- Protects three insulated phase wires, 1.3 mm each, where they pass through a window in a servo motor's cast housing.
- Window: a slot with round ends, 13 × 6 mm, machined through from a flat outer seat. The edges are bare metal.
- Below the seat, the stator's surface lies 3.2 mm deep at the window's middle.
- On the seat, a gasket's edge runs parallel to the window's long side, 3.1 mm from its centre line.
- The wires are drawn through from outside during assembly and carry 220 V from an inverter.
- The bush must stay put while that happens.
- Housing up to 90 °C, flame class V0.
- 20,000 a year.

Wires drawn over a machined edge get cut, so the window needs a smooth lining. PA6 V0 is tough, insulates, and moulds well in thin walls.

The wall is 0.8 mm, which leaves an opening of 11.3 × 4.3 mm at its narrowest, near the inner end, for three 1.3 mm wires. The body is 3.1 mm long, just short of the stator. Its outside is 0.1 mm smaller than the window and tapers by 0.5°, so it drops in by hand.

Something has to stop it falling through, but the gasket leaves almost nothing beside the long edges. The bush therefore has ears only at its two ends, 1 mm long and 0.8 mm thick, and its width on the seat stays at 6 mm. It is bonded in. The mouth, where the wires are pulled round the corner, has a 0.3 mm radius. At the inner end they turn again, toward the motor's open rear, from where they are pulled. A sharp edge there would scrape their insulation, so the opening has a 0.3 mm radius at that end too; the wall, 0.77 mm thick there, has room for it. The mould's halves meet where this radius begins, and must leave no flash there.

The part in CadQuery (millimetres):

```python
"""Lead bush. Lines the housing's window, where the phases pass; z = 0 is the seat, on which its two ears lie."""

import cadquery as cq

WINDOW = (13, 6)
BUSH_WALL, BUSH_L, BUSH_EAR = 0.8, 3.1, 1

long, wide = (size - 0.1 for size in WINDOW)
bush = cq.Workplane("XY").slot2D(long, wide, 90).extrude(-BUSH_L, taper=0.5)
bush = bush.union(
    cq.Workplane("XY").slot2D(long + 2 * BUSH_EAR, wide + 0.1, 90).extrude(BUSH_WALL)
)
bush = bush.cut(
    cq.Workplane("XY", origin=(0, 0, -BUSH_L))
    .slot2D(long - 2 * BUSH_WALL, wide - 2 * BUSH_WALL, 90)
    .extrude(BUSH_L + BUSH_WALL, taper=-0.5)
)
for end in (">Z", "<Z"):  # the wires bend round the mouth and round the inner end
    rim = bush.faces(end).val().innerWires()[0]
    bush = bush.newObject(rim.Edges()).fillet(0.3)

result = bush
```
